This is the left lower leg of a 63 kg walking robot, from knee to ankle. It also houses the two motors that move the foot. Heights count from the knee axis, sides from the leg's mid-plane.

- Knee: 20 mm pin; bearing rings and thigh plates 31 mm apart.
- Push rod, 12 mm thick, centred 1.5 mm inboard. Its pin is 62 mm from the knee, 22.5° forward of straight up, and pressed in: 13 mm inboard, 11 mm outboard. Pull 9.3 kN.
- Drives: 66 mm drums, 74 mm long, axes 98 and 171 mm down. Upper output faces outboard, lower inboard. Mounting faces 33.5 mm out; pilot 50 mm, six M3 on 59 mm, one straight ahead.
- Ankle, 420 mm down: 12 mm pin in two 28 × 8 mm bearings, with a 21.4 mm cross between them.
- The shank leans 30° forward over a toe bracket whose corner is 27 mm ahead of the ankle and 20.7 mm above it.
- 50 a year.

One milled piece of 7075-T6 keeps knee, drive and ankle bores in line without joints between them. It wastes much of the billet, but 50 a year would not pay for a forging die.

The body is 40 mm thick. At the knee it narrows to a 28 mm tongue, 1.5 mm clear of each thigh plate, with a 31 mm hub between the bearing rings. The tongue rises into a fork for the rod. The thinner cheek, 6.3 mm, takes about 5 kN and sees 61 MPa across its 13 mm hole.

Each drum sits in a 67 mm bore and is held at its front by an 8 mm wall. Below the drums, pockets from both sides leave a 3 mm web between rims about 4 mm wide.

The ankle fork is 22 mm wide inside. Its cheeks neck to 25 mm, because at 30° the toe bracket's corner comes within 13.0 mm of the centre line. Half the neck is 12.5 mm.

The part in build123d (millimetres):

```python
"""Shank left."""

import math
from functools import cache
from typing import NamedTuple
from build123d import *

def sign(axis):
    return -1 if axis[0] == "-" else 1


def polar(radius, angle, centre=(0, 0)):
    return centre[0] + radius * math.cos(math.radians(angle)), centre[1] + radius * math.sin(math.radians(angle))


def ring(d, count, first=0, centre=(0, 0)):
    """Points of a bolt circle."""
    return [polar(d / 2, first + 360 * k / count, centre) for k in range(count)]


def both(points):
    """The points, then their mirror images in reverse order: the other half of an outline or pattern."""
    return [*points, *((-p[0], *p[1:]) for p in reversed(points) if p[0])]


class Bolts(NamedTuple):
    """A screwed or dowelled joint. Points are (y, z), (x, z) or (x, y), as the axis asks."""
    axis: str  # the way the heads look
    face: float  # where the tapped piece begins along that axis
    points: list
    m: float
    length: float
    grip: float  # from the face to the underside of the head
    kind: str = "Screw"


class Frame(NamedTuple):
    """One size of joint drive. Its axis is Z, its mounting face Z = 0, its output above and its plugs toward +X."""
    d: int
    ring: int  # bolt circle of mount and cover
    m: int
    nose: int  # pilot of the mount
    nose_h: int
    flange: int  # outside and bore of the output bearing's inner ring
    race: int
    pilot: int  # pilot of the output
    circle: int  # bolt circle of the output
    out_m: int
    out_n: int
    bore: int  # stator
    rotor: int
    stack: int
    gear_bore: int
    gear: int  # depth of the reducer
    bearing: str
    brake: int
    brake_bay: int  # added length where the brake does not nest in the rotor
    board: int
    leads: int  # radius of the phase pins
    notch: int

    front = property(lambda f: f.nose_h + RUNNING_GAP)
    shaft = property(lambda f: BEARINGS[f.bearing][0])
    root = property(lambda f: -f.gear - NOSE_BACK)  # of the shaft's nose
    tip = property(lambda f: f.root + NOSES[f.shaft][2])
    web = property(lambda f: -f.gear - 1 - WEB)
    hub = property(lambda f: f.web - HUB)
    stator = property(lambda f: f.web - 1)
    shield = property(lambda f: f.stator - f.stack - 2 * END_TURN - 0.5 - f.brake_bay)
    joint = property(lambda f: f.shield - SPIGOT)
    deck = property(lambda f: f.joint - SHIELD)
    land = property(lambda f: f.deck - LAND)
    length = property(lambda f: round(-f.land + PCB + BOARD_ROOM + COVER_FLOOR))
    latched = property(lambda f: f.board < 60)  # Micro-Fit plugs, not XT30
    pitch = property(lambda f: SOCKET_PITCH if f.latched else XT30_PITCH)
    peg = property(lambda f: [((f.bore + f.rotor) / 4, 0)])  # clocks the stator, and with it the phase pins
    phases = property(lambda f: [polar(f.leads, 180 + a) for a in (-PHASE_ANGLE, 0, PHASE_ANGLE)])
    coil = property(lambda f: [polar(BRAKES[f.brake][0], a) for a in COIL_ANGLES] if f.brake else [])
    mount_bolts = property(lambda f: Bolts("+z", -FLANGE, ring(f.ring, 6, 30), f.m, 16, FLANGE + f.nose_h - f.m - 0.4))
    front_bolts = property(lambda f: f.mount_bolts._replace(length=12, grip=FLANGE))
    keeper_bolts = property(lambda f: Bolts("+z", -FLANGE, ring(f.ring, 2, 45), 2.5, 6, 1.3))  # they keep the reducer on a drive that is off its link
    keeper_dowel = property(lambda f: Bolts("+z", -FLANGE, [polar(f.ring / 2, 135)], KEEPER_DOWEL, 10, 3.5, "Dowel"))
    cover_bolts = property(lambda f: Bolts("-z", f.joint, ring(f.ring, 4, 45), f.m, 30, f.length + f.joint, "Button screw"))
    stay_bolts = property(lambda f: f.cover_bolts._replace(points=f.cover_bolts.points[::3], grip=f.cover_bolts.grip + STAY))
    rear_bolts = property(lambda f: f.cover_bolts._replace(length=35, grip=f.length + f.joint + 4, kind="Screw"))
    base_bolts = property(lambda f: f.cover_bolts._replace(points=ring(f.ring, 8)[1:], length=35, kind="Screw"))
    base_dowels = property(lambda f: Bolts("-z", f.joint, [polar(f.ring / 2, a) for a in (DOWEL_ANGLE, -DOWEL_ANGLE)], DOWEL, 16, 10.5, "Dowel"))
    board_bolts = property(lambda f: Bolts("-z", f.land, ring(f.board - 7, 2, 90), 2.5, 6, PCB))
    brake_bolts = property(lambda f: Bolts("-z", f.shield, ring(f.brake - 7, 2, 0), 2.5, 10, SPIGOT + SHIELD - 2))


class Seat(NamedTuple):
    """Where a drive lies in a link."""
    frame: Frame
    axis: str  # the way its output looks
    face: float  # the output face along that axis
    centre: tuple = (0, 0)
    turn: float = 0  # toward the plugs; on the driven link, toward the first screw

    mount = property(lambda s: s.face - sign(s.axis) * s.frame.front)
    rear = property(lambda s: s.mount - sign(s.axis) * s.frame.length)
    nose = property(lambda s: s.face - sign(s.axis) * RUNNING_GAP)
    deck = property(lambda s: s.mount + sign(s.axis) * s.frame.deck)


SHANK = 420
RANGES = {"waist yaw": (-45, 45), "waist pitch": (-10, 30), "neck yaw": (-90, 90), "neck pitch": (-30, 30),
          "shoulder pitch": (-60, 170), "shoulder roll": (-10, 150), "arm twist": (-90, 90), "elbow": (0, 130),
          "forearm twist": (-90, 90), "wrist pitch": (-45, 45), "wrist yaw": (-45, 45),
          "finger": (0, 90), "thumb swing": (0, 90), "thumb bend": (0, 40),
          "hip roll": (-20, 40), "hip yaw": (-40, 40), "hip pitch": (-90, 90), "knee": (0, 135),
          "ankle pitch": (-50, 30), "ankle roll": (-20, 20)}
CLEARANCE = {2.5: 2.9, 3: 3.4, 4: 4.5, 5: 5.5, 6: 6.6, 8: 9}  # ISO 273
COUNTERBORE = {2.5: 5.2, 3: 6.2, 4: 7.8, 5: 9.5, 6: 11, 8: 14}
BEARINGS = {"688": (8, 16, 5, 10.6), "6801": (12, 21, 5, 14.9), "6001": (12, 28, 8, 17.1),
            "6804": (20, 32, 7, 23.8), "6004": (20, 42, 12, 27)}  # ISO 15: bore, outside, width, inner ring
PRESS = 0.02
END_PLAY = 0.2
LEAD_IN = 0.5
RETAINER = 0.03
LEAST_WALL = 0.8  # in milled metal
DOWEL = 4
KEEPER_DOWEL = 3
RUNNING_GAP = 1.5
FLANGE = 4
WEB = 2.5
HUB = 3.5
END_TURN = 3
SPIGOT = 1.5
SHIELD = 5
LAND = 6
PCB = 1.6
BOARD_ROOM = 7.9
COVER_FLOOR = 2
PHASE_ANGLE = 26
COIL_ANGLES = (62, 74)
DOWEL_ANGLE = 112.5
NOSES = {12: (4, 9, 8, 16), 8: (6, 7, 6, 11.5)}  # by shaft: sides, width across flats and length of the nose that drives the reducer; the hub that it enters
NOSE_BACK = 1.5
SOCKET_PITCH = 11.6
XT30_PITCH = 22
STAY = 1.5
BRAKES = {70: (22, 4, 175), 50: (22, 1.5, 90), 40: (15, 0.55, 55)}  # by diameter: radius of the coil pins, N m, grams
F124 = Frame(124, 116, 4, 100, 10, 92, 85, 40, 60, 6, 6, 108, 80, 18, 108, 20, "6801", 70, 0, 106, 48, 44)
F66 = Frame(66, 59, 3, 50, 8, 44, 39, 20, 32, 4, 6, 51, 30, 14, 51, 25, "688", 0, 0, 50, 22, 26)
THIGH_GAP = 15.5
KNEE_DRIVE = Seat(F124, "-x", THIGH_GAP - RUNNING_GAP, turn=-50)
KNEE_CRANK, KNEE_LEVER_ANGLE = 62, 180 - RANGES["knee"][1] / 2
KNEE_LEVER = polar(KNEE_CRANK, KNEE_LEVER_ANGLE)
KNEE_ROD = (-7.5, 4.5)
ROD_EYE = 12
ROD_SEATS = (13, 11)
CLEVIS, CLEVIS_HALF, CLEVIS_R = (KNEE_ROD[0] - END_PLAY, KNEE_ROD[1] + END_PLAY), KNEE_DRIVE.face, ROD_EYE + 1
KNEE_HUB = 25
SHANK_HALF, FORK_HALF, FORK_DEPTH = 20, 11, 45
ANKLE_DRIVES = [Seat(F66, "+x", 43, (0, -98), 150), Seat(F66, "-x", -43, (0, -171), 150)]


def spot(axis, t, at=(0, 0)):
    """The point at t along an axis and at (u, v) across it."""
    u, v = at
    return Vector({"x": (t, u, v), "y": (u, t, v), "z": (u, v, t)}[axis[-1]])


def plane(axis, t):
    return {"x": Plane.YZ.offset(t), "y": Plane.XZ.offset(-t), "z": Plane.XY.offset(t)}[axis[-1]]


def facing(axis, t, at=(0, 0), turn=0):
    """A place whose Z looks along a signed axis, and whose X is turned across it."""
    return Plane(spot(axis, t, at), spot(axis, 0, polar(1, turn)), spot(axis, sign(axis))).location


def shape(corners, radius=0):
    """A polygon; a third number on a corner is its own radius."""
    points, runs = [Vector(c[:2]) for c in corners], []
    for k, p in enumerate(points):
        r = corners[k][2] if len(corners[k]) > 2 else radius
        a, b = (points[k - 1] - p).normalized(), (points[(k + 1) % len(points)] - p).normalized()
        half = math.acos(max(-1, a.dot(b))) / 2
        if r and half < 1.56:
            runs.append([p + a * (r / math.tan(half)), p + (a + b).normalized() * (r / math.sin(half) - r), p + b * (r / math.tan(half))])
        else:
            runs.append([p])
    with BuildSketch(mode=Mode.PRIVATE) as sketch:
        with BuildLine():
            for k, run in enumerate(runs):
                if (runs[k - 1][-1] - run[0]).length > 1e-5:
                    Line(runs[k - 1][-1], run[0])
                if len(run) > 1:
                    ThreePointArc(*run)
        make_face()
    return sketch.sketch


def belt(circles):
    """The outline of a taut belt round circles (u, v, radius), listed anticlockwise; it passes a negative radius on the inside."""
    spans = []
    for (u0, v0, r0), (u1, v1, r1) in zip(circles, circles[1:] + circles[:1]):
        angle = math.degrees(math.atan2(v1 - v0, u1 - u0) - math.acos((r0 - r1) / math.hypot(u1 - u0, v1 - v0)))
        spans.append((angle, polar(r0, angle, (u0, v0)), polar(r1, angle, (u1, v1))))
    with BuildSketch(mode=Mode.PRIVATE) as sketch:
        with BuildLine():
            for k, (u, v, r) in enumerate(circles):
                (a0, _, start), (a1, end, onward) = spans[k - 1], spans[k]
                wrap = (a1 - a0) % 360 if r > 0 else -((a0 - a1) % 360)
                if (Vector(start) - Vector(end)).length > 1e-5:
                    ThreePointArc(start, polar(r, a0 + wrap / 2, (u, v)), end)
                Line(end, onward)
        make_face()
    return sketch.sketch


def discs(d, points=((0, 0),)):
    with BuildSketch(mode=Mode.PRIVATE) as sketch:
        with Locations(*points):
            Circle(d / 2)
    return sketch.sketch


def rect(us, vs, radius=0):
    return shape([(us[0], vs[0]), (us[1], vs[0]), (us[1], vs[1]), (us[0], vs[1])], radius)


def prism(axis, a, b, sketch, mode=Mode.PRIVATE):
    return extrude(plane(axis, min(a, b)) * sketch, abs(b - a), dir=spot(axis, 1), mode=mode)


def pad(axis, a, b, sketch, edge=0):
    """Adds a sketch from a to b along an axis, with both rims chamfered by edge."""
    if edge:
        block = prism(axis, a, b, sketch).solid()
        caps = block.faces().filter_by(Axis((0, 0, 0), spot(axis, 1)))
        add(block.chamfer(edge, None, caps.edges()))
    else:
        prism(axis, a, b, sketch, Mode.ADD)


def pocket(axis, a, b, sketch):
    prism(axis, a, b, sketch, Mode.SUBTRACT)


def hole(axis, a, b, d, points=((0, 0),)):
    pocket(axis, a, b, discs(d, points))


def turned(profile, place=Location(), mode=Mode.ADD):
    """Revolves a half section of (diameter, z) corners about Z; a third number chamfers the corner."""
    points, section = [Vector(c[0] / 2, c[1]) for c in profile], []
    for k, p in enumerate(points):
        near = (points[k - 1], points[(k + 1) % len(points)])
        section += [p + (q - p).normalized() * profile[k][2] for q in near] if len(profile[k]) > 2 else [p]
    revolve(place * (Plane.XZ * shape([(p.X, p.Y) for p in section])), Axis.Z.located(place), mode=mode)


def bore(axis, mouth, floor, d, at=(0, 0)):
    """A seat with a lead-in at its mouth."""
    place, depth = facing(("+" if mouth > floor else "-") + axis[-1], mouth, at), abs(mouth - floor)
    turned([(0, 0), (d + 2 * LEAD_IN, 0), (d, -LEAD_IN), (d, -depth), (0, -depth)], place, Mode.SUBTRACT)


def bearing_seat(name, fit=-PRESS):
    """Diameter and depth of a ball bearing's seat."""
    return BEARINGS[name][1] + fit, BEARINGS[name][2]


def cleared(b, thick, start=0):
    """The clearance holes of a screwed joint, counterbored where the piece is thicker than the grip."""
    way = sign(b.axis)
    hole(b.axis, b.face + way * start, b.face + way * (start + thick), CLEARANCE[b.m], b.points)
    if start + thick > b.grip + 0.01:
        hole(b.axis, b.face + way * b.grip, b.face + way * (start + thick), COUNTERBORE[b.m], b.points)


def on_seat(s, b):
    """Bolts of a drive's frame, in the coordinates of the link that holds it."""
    points = [polar(math.hypot(*p), s.turn + math.degrees(math.atan2(p[1], p[0])), s.centre) for p in b.points]
    return b._replace(axis="+-"[sign(s.axis) != sign(b.axis)] + s.axis[-1], face=s.mount + sign(s.axis) * b.face, points=points)


def nose_seat(s):
    """Pilot bore and screw holes for a drive that is held by its front."""
    f, b = s.frame, on_seat(s, s.frame.mount_bolts)
    bore(s.axis, s.mount, s.nose, f.nose, s.centre)
    cleared(b, f.nose_h, FLANGE)
    if (f.ring - f.nose - COUNTERBORE[f.m]) / 2 < LEAST_WALL:  # the heads' recesses open into the bore, and leave no thin web
        for p in b.points:
            pocket(s.axis, b.face + sign(b.axis) * b.grip, s.nose, belt([(*p, COUNTERBORE[f.m] / 2), (*s.centre, COUNTERBORE[f.m] / 2)]))


def rod_pin_seats(at):
    for d, inside, outside in zip(ROD_SEATS, CLEVIS, (-CLEVIS_HALF, CLEVIS_HALF)):
        hole("x", inside, outside, d, [at])


@cache
def make_shank_left():
    upper, lower = (s.centre[1] for s in ANKLE_DRIVES)
    seat, width = bearing_seat("6001", RETAINER)
    with BuildPart() as part:
        pad("x", -SHANK_HALF, SHANK_HALF, belt([
            (0, 0, 15), (0, upper, 39), (0, lower, 39), (-70, -240, -40), (-32, 72 - SHANK, -9), (-23, 58 - SHANK, 4), (-21.5, 40 - SHANK, -9), (-21.5, 19 - SHANK, -9),
            (0, -SHANK, 18), (21.5, 19 - SHANK, -9), (21.5, 48 - SHANK, -9), (24, 66 - SHANK, 4), (33, 80 - SHANK, -9), (70, -240, -40), (0, lower, 39), (0, upper, 39)]))
        for side in (-1, 1):  # the tongue between the thigh plates
            pocket("x", side * CLEVIS_HALF, side * SHANK_HALF, shape([(-60, -34), (-10, -34, 10), (50, -94), (50, 30), (-60, 30)]))
        pad("x", -CLEVIS_HALF, CLEVIS_HALF, belt([(0, -30, 22), (0, 0, 17), (*KNEE_LEVER, CLEVIS_R), (-39.5, -11, -20)]))
        pocket("y", -50, 50, rect(CLEVIS, (14, 2 * KNEE_CRANK), 6.1))
        pad("x", -THIGH_GAP, THIGH_GAP, discs(KNEE_HUB))
        bore("x", THIGH_GAP, -THIGH_GAP, BEARINGS["6004"][0])
        rod_pin_seats(KNEE_LEVER)
        for s in ANKLE_DRIVES:
            way = sign(s.axis)
            pad("x", 0, s.nose, discs(F66.d + 8, [s.centre]), 1)
            hole("x", -way * SHANK_HALF, s.mount, F66.d + 1, [s.centre])
            nose_seat(s)
            pocket("x", way * 1.5, way * SHANK_HALF, belt([(0, -236, 26), (0, 70 - SHANK, 19)]))
            pocket("x", way * 3, way * SHANK_HALF, discs(30, [(0, -44)]))
            bore("x", way * SHANK_HALF, way * (SHANK_HALF - width), seat, (0, -SHANK))
        hole("x", -SHANK_HALF, SHANK_HALF, 13, both([(27, (upper + lower) / 2)]))  # lighten it
        hole("x", -SHANK_HALF, SHANK_HALF, round(seat) - 4, [(0, -SHANK)])
        pocket("y", -40, 40, rect((-FORK_HALF, FORK_HALF), (-SHANK - 30, FORK_DEPTH - SHANK), 5.5))
    return part.part


result = make_shank_left()
```
